- Two such wires cross a robot vacuum's suction mouth, and keep rugs and cords out of its roller.
- Datum: the floor point under the roller's axis, X forward, Z up, mm.
- The roller's sleeve is 17.6 across, with its axis at Z 19. Its blades have slits 3 wide for the wire.
- Rear end: it lies on a rubber lip whose top is at Z 11, under a clamp from X −24 to −20.4. The lip's front face slopes from X −19.1 at the top to −14.8 at the floor.
- Front end: a closed seat from X 20 to 25, centred on Z 7.8.
- Both seats are cut to suit the wire.
- A caught rug can push up on one wire with 7.4 N.
- Damp dust and grit rub on it. Quantity: 100,000 a year.

The two seats lie at different heights, so the wire needs a crank. I bend it twice by 45°, just ahead of the lip, to a radius of 2 mm on its centreline. The long front run then lies at Z 7.8, with 1.8 mm between wire and sleeve.

Stainless wire of 1.2 mm leaves 0.9 mm on each side in the blades' slits. With 7.4 N in the middle of a 40 mm span, the moment is 74 N mm and the stress 74 / 0.17 = 436 MPa. Soft 304 would yield, so the wire must be hard drawn. It bends up by about 0.5 mm, and stays off the sleeve.

The ends are plain, 48 mm apart. The seats shut them in, so no eyes or hooks are needed. Tumbling takes off the burrs.

CAD program (build123d, mm):

```python
"""Guard wire. The origin lies on the floor, 34 ahead of the brief's datum: the roller's axis is at X -34 here."""

from build123d import *

WIRE_D = 1.2
WIRE_BEND_R = 2
WIRE_PATH = ((-57.2, 11.6), (-48, 11.6), (-44.2, 7.8), (-9.2, 7.8))  # x, z: over the lip, and 1.8 under the sleeve

with BuildPart() as part:
    with BuildLine(Plane.XZ) as path:
        FilletPolyline(*WIRE_PATH, radius=WIRE_BEND_R)
    with BuildSketch(Plane.YZ.offset(WIRE_PATH[0][0])) as section:
        with Locations((0, WIRE_PATH[0][1])):
            Circle(WIRE_D / 2)
    sweep(section.sketch, path.line)

result = part.part
```
